- Carries a crossing stage, rotary table and load along a covered linear axis. 40 a year.
- Datum: carriage centre; x along travel, z from the bed's underside.
- Four ball blocks: tops z 48, centres x ±63, y ±54, 34 wide, M4 on 26 x 26. The y −54 pair guides.
- Motor coils: top z 48, M4 at x 0 and ±72, y ±8.
- Read head's holder: end face x −100, M3 at y 30.5 and 41.5, z 56.3. Switch boards: under z 48, M2.5 at x ±94.5, y ±10.5.
- Fixed cover: underside z 66, but z 70 between y −34 and 34; edges y ±80. Side walls y 77.5 to 80, up to z 33; feet z 27. Rubbing lips close the gaps; their backing reaches z 57.8 from y 73 outward.
- Bridging table: joint z 64, M5 at x ±77, y ±91; 4 mm dowels at x 10, y ±91.
- Chain brackets: M4, z 43.5; y −98.5 at x −71.5, −55.5; y 98.5 at x −41, −31.
- Connector box: y 98.5, M4 at x −77.5, −69.5, z 37. Motor cable (3.9 mm) and sensor leads enter it separately.
- Lid over the leads: 0.5 mm sheet, let in flush below z 64; M2.5 at x ±40, y −18.5 and at x −75.6, y 29, heads up to z 66.4.
- Shipping bracket, from a pocket in the bed's foot: M4 at x 40, y 98.5, z 34.5.
- Weight 290 N, roll 24 N m; end stops 5.8 kN at z 56.

The carriage has to sit under a fixed cover yet carry a table above it. So the body is a 16 mm plate from z 48 to 64, 2 mm below the cover. Webs 5.5 mm thick pass out through the side gaps to wings 11.3 mm thick, which stop 1.5 mm above the feet.

The worse wing carries 145 + 24/0.182 = 277 N. At 19 mm that gives 277 x 19 / (180 x 5.5²/6) = 6 MPa over the length that the lead channels leave. Running into an end stop makes the mass above pitch and bends the webs much harder, which is to be tested.

It is milled from 6061, since blocks, coils and table all need true faces on one piece. Shoulders 2.5 mm high locate the guiding blocks. The M4 heads are sunk below the top.

Motor cable and sensor leads run in separate channels 4.7 mm deep, with a 1.2 mm wall between them. Where they cross a web only 0.8 mm of floor is left, over 11 mm of its length. Ramps at the web ends lay the seal lips down. One corner stays square to back the connector box.

The part in CadQuery (millimetres):

```python
"""X carriage. Rides on the four blocks."""

import math
import cadquery as cq

PITCH = {2.5: 0.45, 3: 0.5, 5: 0.8}  # ISO metric coarse
CLEAR = {4: 4.5}  # ISO 273
SINK = {4: 8}
DOWEL_D = 4
DOWEL_L = 10
DOWEL_TIGHT = 3.97
rail_top, block_w, steel_l, bolts, screw = 28, 34, 39.4, (26, 26), 4
magnet_w, motor_l, yoke, hang_y = 40, 160, 8, 8
foot_h, lip, lip_gap, web = 27, 66, 2, 5.5
seat, saddle, groove, rib = 20, 72, 87.2, 34
rail_y, block_x, block_screw, head_y = 54, 63, 10, 36
car, wing, table_screw, chain_z = 100, 98.5, 5, 62
deck = seat + rail_top  # underside of the carriage
roof = lip - lip_gap  # top of the carriage
lane_y = -magnet_w / 2 - 5.5  # signal channel along the carriage
ceiling = roof - web  # underside of the webs that pass through the side seals
channel = ceiling + 0.8  # floor of the lead channels
SHOULDER_W = 4
SHOULDER_H = 2.5
PLOUGH_L = 5
PLOUGH_H = 1.5
PLOUGH_R = 3.5
TABLE_EASE = 4
TABLE_EASE_L = 18
TABLE_SCREW_X = 23
TABLE_SCREW_Y = 7.5
SIGNAL_WAY = (6, 12.6)
POWER_WAY = (13.8, 18.4)
WINDOW_R, MOTOR_LEAD_Y, HALL_LEAD_X, LIMIT_LEAD_Y, LOCK_X = 3.25, 9, -20, -26.5, 40
CHANNEL_LID_SEAT = 0.6
CHANNEL_LEDGE = 1
HOLDER_BOLTS = 11
SWITCH_BOLTS = 21
SWITCH_X = 5.5
LINK_H = 15
BRACKET_BOLT_Z = -11
LONG_BRACKET_BOLTS = (28.5, 44.5)
SHORT_BRACKET_BOLTS = (59, 69)
BOX_BOTTOM = -29
BOX_LID = 7
BOX_FLOOR = 8
BOX_BOLTS = (15.5, 23.5)


def row(count, pitch):
    return [(k - (count - 1) / 2) * pitch for k in range(count)]


def four(x, y):
    return [(a * x, b * y) for a in (-1, 1) for b in (-1, 1)]


def tapped(part, face, points, size, depth):
    """Blind threads, drilled two pitches deeper."""
    return (
        part.copyWorkplane(face)
        .pushPoints(points)
        .cboreHole(size - PITCH[size], size, depth, depth + 2 * PITCH[size])
    )


def table_plan(z):
    """Sides that curve in toward the ends; one corner stays square for the connector box."""
    ease_r = (TABLE_EASE_L ** 2 + TABLE_EASE ** 2) / (2 * TABLE_EASE)
    return (
        cq.Workplane("XY", origin=(0, 0, z))
        .moveTo(-car, wing)
        .lineTo(car - TABLE_EASE_L, wing)
        .radiusArc((car, wing - TABLE_EASE), ease_r)
        .lineTo(car, TABLE_EASE - wing)
        .radiusArc((car - TABLE_EASE_L, -wing), ease_r)
        .lineTo(TABLE_EASE_L - car, -wing)
        .radiusArc((-car, TABLE_EASE - wing), ease_r)
        .close()
    )


def pockets(spans, depth):
    """Rounded oblongs, each from its spans in x and y."""
    tool = cq.Workplane("XY")
    for xs, ys in spans:
        size = abs(xs[1] - xs[0]), abs(ys[1] - ys[0])
        tool = tool.union(
            cq.Workplane("XY", origin=(sum(xs) / 2, sum(ys) / 2, roof))
            .rect(*size)
            .extrude(-depth)
            .edges("|Z")
            .fillet(min(WINDOW_R, min(size) / 2 - 0.05))
        )
    return tool


low, thick, datum = foot_h + 1.5, roof - deck, block_w / 2 - rail_y
signal, power = ([x - car for x in way] for way in (SIGNAL_WAY, POWER_WAY))
lane = [lane_y + y for y in row(2, signal[1] - signal[0])]
near, out = LIMIT_LEAD_Y - 3.5, wing + 5

carriage = table_plan(low).extrude(roof - low)
half = [(groove, low), (groove, ceiling), (saddle, ceiling), (saddle, deck)]
carriage = carriage.cut(
    cq.Workplane("YZ")
    .polyline(half + [(-y, z) for y, z in reversed(half)])
    .close()
    .extrude(car, both=True)
)

# datum shoulders for the master rail's blocks
carriage = carriage.union(
    cq.Workplane("XY", origin=(0, datum + SHOULDER_W / 2, deck - SHOULDER_H / 2))
    .pushPoints([(x, 0) for x in row(2, 2 * block_x)])
    .box(steel_l, SHOULDER_W, SHOULDER_H)
)

# ramps that lay the seals' lips down
plough = cq.Sketch().rect(groove - saddle - 0.6, 3 * PLOUGH_R).vertices().fillet(PLOUGH_R)
for x, y in four(car - PLOUGH_L, (saddle + groove) / 2):
    ramp = cq.Plane(origin=(x, y, ceiling), xDir=(0, x, 0), normal=(math.copysign(PLOUGH_L, x), 0, PLOUGH_H))
    carriage = carriage.cut(
        cq.Workplane(ramp).center(0, -1.5 * PLOUGH_R).placeSketch(plough).extrude(2 * PLOUGH_L)
    )

# a wall of metal parts the motor cable from the signal leads
channels = [
    ((signal[0], -signal[0]), lane),
    (signal, (near, out)),
    (power, (MOTOR_LEAD_Y, out)),
    ((-car - 5, signal[1]), (head_y - 2, head_y + 5)),
]
# the corner that leads are laid round is eased
eased = cq.selectors.NearestToPointSelector((signal[1], lane[1], (roof + channel) / 2))
carriage = carriage.cut(pockets(channels, roof - channel).edges("|Z").edges(eased).fillet(WINDOW_R))

windows = [
    ((-car + 2.5, signal[1]), (near, lane[1])),
    ((car - 2.5, -signal[1]), (near, lane[1])),
    ((HALL_LEAD_X - 9, HALL_LEAD_X + 3), lane),
    ((power[0], power[0] + 7), (MOTOR_LEAD_Y - 3.5, MOTOR_LEAD_Y + 13)),
]
carriage = carriage.cut(pockets(windows, thick))

# seat of the channel lid
lid_spots = [*((x, lane_y + 7) for x in row(2, motor_l / 2)), (POWER_WAY[1] + 6 - car, rib - 5)]
first_y = lid_spots[0][1] + 4.5
last_x, last_y = (c + 4.5 for c in lid_spots[-1])
start, stop = signal[0] - CHANNEL_LEDGE, power[1] + CHANNEL_LEDGE
lid_near = LIMIT_LEAD_Y - 4 - CHANNEL_LEDGE
lid_face = cq.Workplane("XY", origin=(0, 0, roof - CHANNEL_LID_SEAT))
last_corner = cq.selectors.NearestToPointSelector((last_x, last_y, roof - CHANNEL_LID_SEAT / 2))
carriage = carriage.cut(
    cq.Workplane("XY", origin=(0, 0, roof - CHANNEL_LID_SEAT))
    .polyline([
        (start, lid_near), (-start, lid_near), (-start, first_y), (last_x, first_y),
        (last_x, last_y), (stop, last_y), (stop, wing), (start, wing),
    ])
    .close()
    .extrude(CHANNEL_LID_SEAT)
    .edges("|Z and (<Y or >X)")
    .fillet(3.5)
    .edges("|Z")
    .edges(last_corner)
    .fillet(3.5)
)
carriage = tapped(carriage, lid_face, lid_spots, 2.5, 5.5)

# screws of the blocks and the coils
top = cq.Workplane("XY", origin=(0, 0, roof))
block_seats = [
    (x + dx, y + dy)
    for x, y in four(block_x, rail_y)
    for dx, dy in four(bolts[0] / 2, bolts[1] / 2)
]
coil_seats = [(x, side * hang_y) for x in row(3, motor_l / 2 - 8) for side in (-1, 1)]
for seats, seat_z in (
    (block_seats, deck + block_screw - screw),
    (coil_seats, deck + block_screw - yoke + 4),
):
    carriage = (
        carriage.copyWorkplane(top)
        .pushPoints(seats)
        .cboreHole(CLEAR[screw], SINK[screw], roof - seat_z)
    )

# read head holder, on the end face
end_face = cq.Workplane("ZY", origin=(-car, 0, 0))
carriage = tapped(carriage, end_face, [(channel - 3, head_y + y) for y in row(2, HOLDER_BOLTS)], 3, 6)

# limit switches, on the underside
underside = cq.Workplane("YX", origin=(0, 0, deck))
carriage = tapped(carriage, underside, four(SWITCH_BOLTS / 2, car - SWITCH_X), 2.5, 4.2)

# table screws and dowels
carriage = tapped(carriage, top, four(car - TABLE_SCREW_X, wing - TABLE_SCREW_Y), table_screw, 2 * table_screw)
carriage = (
    carriage.copyWorkplane(top)
    .pushPoints([(10, side * (wing - TABLE_SCREW_Y)) for side in (-1, 1)])
    .cboreHole(DOWEL_D - 0.2, DOWEL_TIGHT, DOWEL_L / 2, DOWEL_L / 2 + 1)
)

# chain brackets and connector box, on the sides
bracket_z = chain_z - LINK_H / 2 + BRACKET_BOLT_Z
box_z = chain_z + BOX_BOTTOM + BOX_FLOOR / 2
lock = (low + 6, LOCK_X)  # takes the shipping bracket, which is screwed into a foot pocket
carriage = (
    carriage.copyWorkplane(cq.Workplane("XZ", origin=(0, -wing, 0)))
    .pushPoints([(x - car, bracket_z) for x in LONG_BRACKET_BOLTS])
    .hole(4, wing - groove)
)
carriage = (
    carriage.copyWorkplane(cq.Workplane("ZX", origin=(0, wing, 0)))
    .pushPoints([
        *((bracket_z, x - car) for x in SHORT_BRACKET_BOLTS),
        lock,
        *((box_z, BOX_LID - car + x) for x in BOX_BOLTS),
    ])
    .hole(4, wing - groove)
)

result = carriage
```
